Two side plates, with their inner faces 9 mm apart, form the frame of a door latch. Datum: the spindle's axis at 60 mm backset; x runs toward the door's edge, y up.

- The frame passes a 25 mm bore and ends inside a 54 mm one about the datum.
- Hub journals, 14 mm, turn at x = 0, or at x = -10 for 70 mm backset. The hub must slide from one to the other.
- 6 mm posts stand 21.5 mm either side of the hub. At 70 mm the front one alone takes 650 N sideways, shared by both plates.
- A keeper's peg, 4 mm wide and 2 mm high, locks into the lower edge below either hub position.
- The barrel's floor, from x = 26.5 to 27.3, has 6.15 x 1.35 mm slots for the plates.
- The frame must hold its own spacing.
- 200,000 plates a year.

Sheet steel DC01, 1.2 mm thick, stamped and zinc plated, does this cheaply. Two plates then measure 11.4 mm over the outside, and at 22 mm high their corners span 24.8 mm, just inside the bore.

I make both plates from one tool. Each has a 7.8 mm finger at the rear, bent up to bridge the gap, with a 3 mm tenon that is staked in a notch of the other plate. Turned over, the two close into a box.

The hub's hole is a slot 14.2 mm wide, with 10 mm between its end centres. Toward the edge, 6.4 mm holes at x = 11.5 and 21.5 take the front post at either setting. An open slot at the rear takes the other post at 60 mm; at 70 mm that post stands behind the plate. Each plate's share of 325 N bears on 6 x 1.2 mm, or 45 MPa. Two notches in the lower edge take the keeper's peg, and a 6 mm tongue in front is staked in the barrel's floor.

CAD program (FreeCAD, mm):

```python
"""Side plate. The staked heads hold the metal that stands out straight before staking."""

import math

import FreeCAD as App
import Part
from FreeCAD import Vector

backset_step = 10
play = 0.1
fit = 0.25
post_pitch = 43
stake_h, stake_lip = 0.8, 1  # staked heads
post_d = 6
sheet_t, sheet_bend, frame_play = 1.2, 0.6, 0.15
hub_d = 14
foot_t = 2.6
side_h, side_rear, tongue_w, tenon_w = 22, -23, 6, 3  # side plates
keeper_t = 2.6
peg_w = 4
peg_h = 2
draw_t = 2
draw_rim = 1.1
barrel_t = 0.8
barrel_rear = 26.5
plate_r = 2
foot_z = draw_rim + fit  # gap between the hub's feet and the plate that draws the bolt
frame_gap = keeper_t + foot_t + foot_z + draw_t + 3 * frame_play
barrel_floor = barrel_rear + barrel_t


def bent_tab(width, t, radius, height):
    """A tab that leaves a sheet at the origin along +x and turns up to a height above the sheet's underside."""
    outer = radius + t
    s = math.sqrt(0.5)
    y = -width / 2
    start = Vector(0, y, 0)
    outer_end = Vector(outer, y, outer)
    outer_top = Vector(outer, y, height)
    inner_top = Vector(radius, y, height)
    inner_end = Vector(radius, y, outer)
    inner_start = Vector(0, y, t)
    profile = Part.Wire([
        Part.Arc(start, Vector(outer * s, y, outer - outer * s), outer_end).toShape(),
        Part.LineSegment(outer_end, outer_top).toShape(),
        Part.LineSegment(outer_top, inner_top).toShape(),
        Part.LineSegment(inner_top, inner_end).toShape(),
        Part.Arc(inner_end, Vector(radius * s, y, outer - radius * s), inner_start).toShape(),
        Part.LineSegment(inner_start, start).toShape(),
    ])
    return Part.Face(profile).extrude(Vector(0, width, 0))


def slot(x, length, width):
    """A round-ended slot through the sheet, centred at x, with its overall length along x."""
    r = width / 2
    x0, x1 = x - length / 2 + r, x + length / 2 - r
    outline = Part.Wire([
        Part.LineSegment(Vector(x0, -r, 0), Vector(x1, -r, 0)).toShape(),
        Part.Arc(Vector(x1, -r, 0), Vector(x1 + r, 0, 0), Vector(x1, r, 0)).toShape(),
        Part.LineSegment(Vector(x1, r, 0), Vector(x0, r, 0)).toShape(),
        Part.Arc(Vector(x0, r, 0), Vector(x0 - r, 0, 0), Vector(x0, -r, 0)).toShape(),
    ])
    return Part.Face(outline).extrude(Vector(0, 0, sheet_t))


def upright_edges(shape):
    """The edges of a flat block that run along z."""
    return [e for e in shape.Edges if e.BoundBox.ZLength > sheet_t / 2]


side_bend_x = side_rear + sheet_t + sheet_bend
finger_w = (side_h - post_d) / 2 - 2 * play
finger_y = (side_h - finger_w) / 2


def side_flat():
    """A side plate up to the bend of its rear finger, without the staked head of its tongue."""
    hole = post_d + 4 * play
    hubs = (0, -backset_step)
    flat = Part.makeBox(
        barrel_rear - side_rear, side_h, sheet_t, Vector(side_rear, -side_h / 2, 0)
    )
    flat = flat.makeFillet(
        plate_r, [e for e in upright_edges(flat) if e.CenterOfMass.x > barrel_rear - 0.1]
    )
    bend = Part.makeBox(sheet_t + sheet_bend, side_h, sheet_t, Vector(side_rear, 0, 0))
    tongue = Part.makeBox(barrel_floor, tongue_w, sheet_t, Vector(0, -tongue_w / 2, 0))
    # takes the other plate's tenon
    mortise = Part.makeBox(
        2 * (sheet_t + fit),
        tenon_w + fit,
        sheet_t,
        Vector(side_rear - sheet_t - fit, -finger_y - (tenon_w + fit) / 2, 0),
    )
    hub_slot = slot(-backset_step / 2, backset_step + hub_d + 2 * play, hub_d + 2 * play)
    post_slot = slot(-backset_step / 2 - post_pitch / 2, backset_step + hole, hole)
    post_holes = [
        Part.makeCylinder(hole / 2, sheet_t, Vector(hub_x + post_pitch / 2, 0, 0))
        for hub_x in hubs
    ]
    peg_notches = []
    for hub_x in hubs:
        notch = Part.makeBox(
            peg_w + fit,
            2 * (peg_h + play),
            sheet_t,
            Vector(hub_x - (peg_w + fit) / 2, -side_h / 2 - peg_h - play, 0),
        )
        peg_notches.append(notch.makeFillet(0.3, upright_edges(notch)))
    plate = flat.cut(bend).fuse(tongue).removeSplitter()
    for cutter in [mortise, hub_slot, post_slot] + post_holes + peg_notches:
        plate = plate.cut(cutter)
    return plate


staked = True

lip = 2 * stake_lip if staked else 0
tongue_head = Part.makeBox(
    stake_h * (tongue_w + 2 * stake_lip) / (tongue_w + lip),
    tongue_w + lip,
    sheet_t,
    Vector(barrel_floor, -(tongue_w + lip) / 2, 0),
)
finger = bent_tab(finger_w, sheet_t, sheet_bend, sheet_t + frame_gap)
finger.Placement = App.Placement(
    Vector(side_bend_x, finger_y, 0), App.Rotation(Vector(0, 0, 1), 180)
)
tenon = Part.makeBox(
    sheet_t, tenon_w, sheet_t, Vector(side_rear, finger_y - tenon_w / 2, frame_gap + sheet_t)
)
tenon_head = Part.makeBox(
    sheet_t,
    tenon_w + lip,
    stake_h * (tenon_w + 2 * stake_lip) / (tenon_w + lip),
    Vector(side_rear, finger_y - (tenon_w + lip) / 2, frame_gap + 2 * sheet_t),
)

result = side_flat().multiFuse([tongue_head, finger, tenon, tenon_head]).removeSplitter()
Part.show(result)
```
